Two forward cameras of a self-driving bus need a housing on its nose, above another sensor housing.

Datum: mm ahead of the front axle, and height above the road; everything is on the bus's centreline.
- Cameras: 56 x 56 x 45, 160 g, looking level. One has its face 886 ahead at 1,020 high, the other 836 ahead at 930. Each has an M6 thread in the middle of its back and a lead 18 above it.
- Front panel: 775 ahead at 905 high, leaning back 6.5 degrees, radius 3,000 in plan.
- A trim strip across the nose, from 905 to 925 high, stands out to 777.
- Below the strip is the bumper: upright, 775 ahead, with the same radius in plan.
- The housing below ends at 861 high and is 170 wide; keep to that width.
- No fastener may show from outside.
- The cameras mustn't turn in use. Rain, sun, wash brushes.
- 50 a year.

The housing has two deep camera pockets facing forward and screw posts and an open back facing the other way. At 50 a year a mould with those cores wouldn't pay, so I print it in PA12 by laser sintering and paint it.

It is a hollow box with 2 mm walls, 170 wide, from 863 to 1,075 mm high. A narrower box, 84 wide, carries the upper camera 50 mm further forward. Edges are rounded by 12 mm.

Each camera sits in a square pocket with 0.4 mm of play per side, which stops it turning. One M6 screw holds it through a 4 mm floor, beside a 10 mm hole for the lead.

The back follows the leaning, curved panel above 927 mm. Below that it is cut flat at 778 ahead, which clears the trim strip by 1 mm. Four posts of 15 mm with 3.6 mm bores take self-tapping screws from inside the panel, so none show.

CAD program (FreeCAD, mm):

```python
"""Upper stack."""

import math
import FreeCAD as App
import Part
from FreeCAD import Vector

NOSE_Y, NOSE_R = -775, 3000
RAKE = 6.5
KNEE_Z = 905
POD_WALL = 2
CAMERA = (56, 56, 45)
SENSOR_LEAD = (0, 18)
SIDES = (1, -1)
FORE = App.Rotation(Vector(1, 0, 0), 90)  # z to -y, x level
NOSE = App.Placement(Vector(0, NOSE_Y, KNEE_Z), App.Rotation(Vector(1, 0, 0), -RAKE))


def span(x0, x1, y0, y1, z0, z1):
    return Part.makeBox(x1 - x0, y1 - y0, z1 - z0, Vector(x0, y0, z0))


def bore(d, point, z0, z1):
    return Part.makeCylinder(d / 2, z1 - z0, Vector(*point, z0))


def rounded_box(x0, x1, y0, y1, z0, z1, r):
    box = span(x0, x1, y0, y1, z0, z1)
    return box.makeFillet(r, box.Edges)


def on_arc(radius, x, z):
    """A place on the curve across an end of the body, z outward."""
    turn = App.Rotation(Vector(0, 0, 1), math.degrees(math.asin(x / radius)))
    return App.Placement(Vector(0, radius, z), turn) * App.Placement(Vector(0, -radius, 0), FORE)


def upper_nose():
    nose = Part.makeCylinder(NOSE_R, 2200, Vector(0, NOSE_R, -100))
    return nose.transformed(NOSE.toMatrix())


STACK_HALF, STACK_FACE, STACK_Z = 85, -835, (608, 862, 1075)

SEATS = [
    (App.Placement(Vector(0, STACK_FACE - 50, 1020), FORE), CAMERA),
    (App.Placement(Vector(0, STACK_FACE, 930), FORE), CAMERA),
]
# where a pod's screw posts stand on the body, and their lengths
POSTS = [(NOSE * on_arc(NOSE_R, 76 * s, up), 18) for s in SIDES for up in (45, 145)]


def pod(body, seats, posts, against):
    """A hollow cover, body(0) less body(POD_WALL), with a screwed pocket for each sensor; its back is open and follows what it is screwed to."""
    adds, cuts = [], []
    for at, (w, h, d) in seats:
        m = at.toMatrix()
        adds.append(span(-w / 2 - 3, w / 2 + 3, -h / 2 - 3, h / 2 + 3, -d - 3, -1).transformed(m))
        cuts.append(span(-w / 2 - 0.4, w / 2 + 0.4, -h / 2 - 0.4, h / 2 + 0.4, 1 - d, 30).transformed(m))
        cuts.append(bore(6.6, (0, 0), -d - 4, 0).transformed(m))
        cuts.append(bore(10, SENSOR_LEAD, -d - 4, 0).transformed(m))
    for at, reach in posts:
        m = at.toMatrix()
        adds.append(bore(15, (0, 0), -2, reach).transformed(m))
        cuts.append(bore(3.6, (0, 0), -3, 16).transformed(m))

    part = body(0).cut(body(POD_WALL)).multiFuse(adds).removeSplitter()
    for cut in cuts + against:
        part = part.cut(cut)
    return part.removeSplitter()


def inset_box(t, x0, x1, y0, y1, z0, z1, r=12):
    return rounded_box(x0 + t, x1 - t, y0 + t, y1 - t, z0 + t, z1 - t, r - t)


def body(t):
    stack = inset_box(t, -STACK_HALF, STACK_HALF, STACK_FACE, -700, STACK_Z[1] + 1, STACK_Z[2])
    snout = inset_box(t, -42, 42, STACK_FACE - 50, -720, 975, STACK_Z[2] - 8)
    return stack.fuse(snout).removeSplitter()


result = pod(body, SEATS, POSTS, [
    upper_nose().common(span(-200, 200, -900, 0, KNEE_Z + 22, 1200)),
    span(-200, 200, NOSE_Y - 3, 0, 800, KNEE_Z + 22),
])
Part.show(result)
```
